Front left corner of a robot's chassis box: one piece ties four plates together and houses half a belt tensioner. 300 a year. Lengths are forward of chassis centre, heights above floor, depths inboard from the side plate.
- Faces: deck at height 109, floor at 54, front wall at 165 forward.
- M4 screws from the side plate: (158, 95), (158, 68), (100, 102), (100, 60).
- M4 screws at depth 7.5: deck at 88, 135 and 150 forward; floor at 88 and 150; wall at heights 61.5 and 101.5.
- Tensioner axis: height 78, depth 7.2. A slider 22 long, 20 high and 12.5 deep is pushed forward with 62 N by a 10 mm spring, 40 long when free, whose rear end sits at 89 forward.
- An M5 guide bolt enters on this axis from behind, and an M5 jack screw from the front.
- Dust comes in round the slider and must not reach the box.
- Room: 20 deep, back to 81.3 forward, where the head of an M6 screw on the side plate ends.

Four plates meet here at right angles and all need threads, so I mill a solid block of 6061: 83 x 55 x 15 mm. Its faces set the size of the box.

The tensioner lies in a pocket that opens only toward the side plate. It is 13 mm deep, which takes the slider and leaves a 2 mm wall against the electronics, so dust stops there. It runs from 89 to 153 mm forward. Those 64 mm hold the free spring and the slider end to end (62 mm), so both drop in without being compressed. At 21 mm high it leaves the slider 1 mm.

The guide bolt is threaded through the 7 mm rear wall, and the jack screw through the 12 mm front wall. The M4 threads for deck, floor and wall are 8.5 mm deep. Even with the tap drill's extra depth the floor holes end 3.6 mm short of the pocket. The pocket and the differing deck and floor holes make the block handed.

The part in CadQuery (millimetres):

```python
"""Left idler mount. In the result forward is -x, y is the height, and z runs from the inboard face to the side plate: depth is 15 - z."""

import cadquery as cq

PLATE = 3  # aluminium plate, outer plates
PITCH = {3: 0.5, 4: 0.7, 5: 0.8, 6: 1.0, 10: 1.5}
CORE = {3: 2.5, 4: 3.3, 5: 4.2, 6: 5.0}  # tap drills
BOX_L = 336
FLOOR_Z, DECK_Z = 51, 112  # underside of the floor, top of the deck
BOX_Y = BOX_L / 2
ROOM_Y, ROOM_LOW, ROOM_HIGH = BOX_Y - PLATE, FLOOR_Z + PLATE, DECK_Z - PLATE
MOUNT_T, MOUNT_FROM = 15, 82  # the four corner mounts
MOUNT_TAP = 8.5  # depth of their M4 threads
OUTRIGGER_SCREW_Y, DECK_SCREW_Y = (150, 135), 88
FLOOR_SCREW_Y = (150, 88)
WALL_SCREW_Z = (ROOM_LOW + MOUNT_T / 2, ROOM_HIGH - MOUNT_T / 2)
SIDE_SCREWS = ((158, 95), (158, 68), (100, 102), (100, 60))  # (y, z)
CELL_TO, CELL_H, CELL_DEPTH, CELL_R = 153, 21, 13, 3.5  # a blind cell holds the inner tensioner, so the axle's slot doesn't lead into the box
HUB_Z = 78
TENSION_OFF = 7.2  # from a plate to the spring's axis
ABUTMENT_Y = 89
FORE = (0, 1, 0)
AFT = (0, -1, 0)


def drilled(body, at, along, d, depth):
    return body.cut(cq.Workplane(cq.Plane(origin=at, normal=along)).circle(d / 2).extrude(depth))


def drill_depth(d, depth):
    return depth + 2 * PITCH[d]


def tapped(body, at, along, d, depth):
    """A blind thread at its major diameter, and the tap drill's hole under it."""
    body = drilled(body, at, along, d, depth)
    return drilled(body, at, along, CORE[d], drill_depth(d, depth))


MOUNT_TAPS = [*[((y, ROOM_HIGH, MOUNT_T / 2), AFT) for y in (*OUTRIGGER_SCREW_Y, DECK_SCREW_Y)], *[((y, ROOM_LOW, MOUNT_T / 2), FORE) for y in FLOOR_SCREW_Y],
              *[((ROOM_Y, z, MOUNT_T / 2), (-1, 0, 0)) for z in WALL_SCREW_Z]]


def mount_block():
    """A corner block that ties deck, floor, end wall and side plate together. Its x runs toward the end wall."""
    block = (
        cq.Workplane("XY", origin=(MOUNT_FROM, ROOM_LOW, 0))
        .box(ROOM_Y - MOUNT_FROM, ROOM_HIGH - ROOM_LOW, MOUNT_T, centered=False)
        .cut(cq.Workplane("XY").pushPoints(SIDE_SCREWS).circle(4 / 2).extrude(MOUNT_T))
    )
    for at, along in MOUNT_TAPS:
        block = tapped(block, at, along, 4, MOUNT_TAP)
    return block


CELL_THREADS = [((MOUNT_FROM, HUB_Z, MOUNT_T - TENSION_OFF), (1, 0, 0), ABUTMENT_Y - MOUNT_FROM), ((ROOM_Y, HUB_Z, MOUNT_T - TENSION_OFF), (-1, 0, 0), ROOM_Y - CELL_TO)]  # guide bolt, jack screw


def make_idler_mount():  # the right one; the side plate closes its cell
    cell = (
        cq.Workplane("XY", origin=((ABUTMENT_Y + CELL_TO) / 2, HUB_Z, MOUNT_T))
        .rect(CELL_TO - ABUTMENT_Y, CELL_H)
        .extrude(-CELL_DEPTH)
        .edges("|Z")
        .fillet(CELL_R)
    )
    mount = mount_block().cut(cell)
    for at, along, wall in CELL_THREADS:
        mount = drilled(mount, at, along, 5, wall)
    return mount


def make_left_idler_mount():
    return make_idler_mount().mirror("YZ")


result = make_left_idler_mount()
```
